The middle of a robot servo motor's body holds the wound stator, carries off its heat at up to 100 °C and keeps two bearing shields in line. Measured from its front face, the steel stator core runs from 5.5 to 80.5 mm, is 122.09 mm in diameter and has two lobes, rounded to a diameter of 15.8 mm and reaching 61.8 mm from the axis, at 150 and 330 degrees, counted anticlockwise as seen from the rear, like all angles here; it goes in from the front and must stay tight against 30 N m. The shields stand 101 mm apart on 5 mm spigots with O-rings, 123.98 mm in front and 121.98 mm behind, each held by four M6 screws on a 136 mm circle at 31 degrees and every 90 degrees on, while M8 bolts with 13 mm heads pass outside at the 45 degree corners on a 145 mm circle, all within 145 mm square; 6,000 are needed a year.

The shape is the same from end to end, so an extrusion in 6063-T6 gives the outside without machining. It is sawn over length, and both ends are faced to 101 mm, square to the bore, since the shields seat on them. It is 130 mm across its flats. Corner channels go down to a radius of 64.5 mm, 1.5 mm clear of the M8 heads, and leave at least 3.4 mm of wall round the core.

The bore is 122 mm, 0.09 mm tight. Aluminium outgrows steel by 0.0013 mm/K here, so that grip is lost after 67 K. Between two 15 mm lands the bore therefore opens to 122.2 mm for an epoxy that cures at 150 °C, when the frame has grown clear.

Two grooves of 16 mm diameter guide the lobes and end blind at 80.5 mm, which stops the core. They reach 61.9 mm from the axis. The front spigot bore is 124 mm, so its O-ring seals outside them. Each end has four M6 threads, 15 mm long, in the solid beside the channels.

The model, in build123d:

```python
"""Stator frame."""

import math
from build123d import *

SIDE, FLAT = 130, 82
CHANNEL_R, EDGE_R, ROOT_R = 64.5, 3, 2
TIE_PCD = 136
TIE_ANGLE = 31
FRAME_X = 15.5
HOUSING_X = 116.5
STATOR_D = 122
FRONT_SPIGOT_D = 124
SPIGOT_L = 5
TIE_THREAD_L = 15
BOND_D, BOND_LAND = 122.2, 15
LEAD_IN = 0.5
BOX_OUT = 93
BOX_KNEE = 74
BOX_END = 63
SHEET = 0.5
SHEETS = 150
LOBE_D = 16
LOBE_H = 0.9
LOBE_ANGLES = (150, 330)
PITCH = {3: 0.5, 4: 0.7, 5: 0.8, 6: 1}
HALF = SIDE / 2
SPIGOT_X = FRAME_X + SPIGOT_L
STACK_X, STACK_L = SPIGOT_X + LEAD_IN, SHEET * SHEETS
STACK_END_X = STACK_X + STACK_L


def polar(radius, angle):
    return radius * math.cos(math.radians(angle)), radius * math.sin(math.radians(angle))


def rotated(point, angle):
    cos, sin = polar(1, angle)
    return point[0] * cos - point[1] * sin, point[0] * sin + point[1] * cos


QUARTERS = (0, 90, 180, 270)
TIE_V, TIE_U = polar(TIE_PCD / 2, TIE_ANGLE)
TIES = [rotated((TIE_V, TIE_U), a) for a in QUARTERS]
LOBES = [polar(STATOR_D / 2 + LOBE_H - LOBE_D / 2, a) for a in LOBE_ANGLES]


def half_section(points):
    """A half section of (diameter, z) points, to be revolved about Z; a third number rounds that corner."""
    with BuildSketch(Plane.XZ) as sketch:
        Polygon(*[(d / 2, z) for d, z, *_ in points], align=None)
        for d, z, radius in [point for point in points if len(point) == 3]:
            fillet(sketch.vertices().sort_by_distance((d / 2, z, 0))[0], radius)
    return sketch.sketch


def circles(places, d, z=0.0):
    with BuildSketch(Plane.XY.offset(z)) as sketch:
        with Locations(*places):
            Circle(d / 2)
    return sketch.sketch


def drill_point(d):
    return d / 2 / math.tan(math.radians(59))


def drill_depth(d, thread_length):
    return thread_length + 3 * PITCH[d]


def tapped_hole(d, length):
    """A blind tapped hole from z = 0 downward: the thread, and the tap drill beyond it."""
    core, depth = d - PITCH[d], drill_depth(d, length)
    with BuildPart() as hole:
        revolve(half_section([(0, 0), (d, 0), (d, -length), (core, -length), (core, -depth), (0, -depth - drill_point(core))]), Axis.Z)
    return hole.part


def box_corners(inset=0.0, start=45):
    """Outline of the connection box on the rear shield, which otherwise shares this section; the frame has no box."""
    slope = math.atan2((FLAT - BOX_END) / 2, BOX_OUT - BOX_KNEE)
    knee = -BOX_KNEE + inset * math.tan(slope / 2)
    end = BOX_END / 2 - inset * math.tan(math.pi / 4 - slope / 2)
    upper = [(-start, FLAT / 2 - inset), (knee, FLAT / 2 - inset), (inset - BOX_OUT, end)]
    return upper + [(x, -y) for x, y in reversed(upper)]


def outline(inset=0.0, box=False):
    """Four flats with a channel at each corner; box adds the rear shield's connection box, which the frame leaves out."""
    with BuildSketch() as sketch:
        Rectangle(SIDE - 2 * inset, FLAT - 2 * inset)
        Rectangle(FLAT - 2 * inset, SIDE - 2 * inset)
        Circle(CHANNEL_R - inset)
        if box:
            Polygon(*box_corners(inset), align=None)
        fillet([v for v in sketch.vertices() if math.hypot(v.X, v.Y) > HALF], EDGE_R)
        fillet([v for v in sketch.vertices() if math.hypot(v.X, v.Y) < HALF], ROOT_R)
    return sketch.sketch


def frame_bore_profile():
    length = HOUSING_X - FRAME_X
    return [(FRONT_SPIGOT_D + 1, 0), (FRONT_SPIGOT_D, 1), (FRONT_SPIGOT_D, SPIGOT_L), (STATOR_D, STACK_X - FRAME_X), (STATOR_D, length - 1), (STATOR_D + 1, length)]


def bond_profile():
    """The recess for the stack's epoxy, in the frame's own Z"""
    first, last = STACK_X - FRAME_X + BOND_LAND, STACK_END_X - FRAME_X - BOND_LAND
    return [(STATOR_D, first), (BOND_D, first), (BOND_D, last), (STATOR_D, last)]


length, bore = HOUSING_X - FRAME_X, frame_bore_profile()
with BuildPart() as frame:
    extrude(outline(), length)
    revolve(half_section([(0, 0), *bore[:4], *bond_profile(), *bore[4:], (0, length)]), Axis.Z, mode=Mode.SUBTRACT)
    # Two blind grooves clock the stack and stop it as it drops into the hot frame; both O-rings seal clear of them
    extrude(circles(LOBES, LOBE_D), STACK_END_X - FRAME_X, mode=Mode.SUBTRACT)
    with Locations(*[Location((x, y, z), (turn, 0, 0)) for x, y in TIES for z, turn in ((0, 180), (length, 0))]):
        add(tapped_hole(6, TIE_THREAD_L), mode=Mode.SUBTRACT)

result = frame.part
```
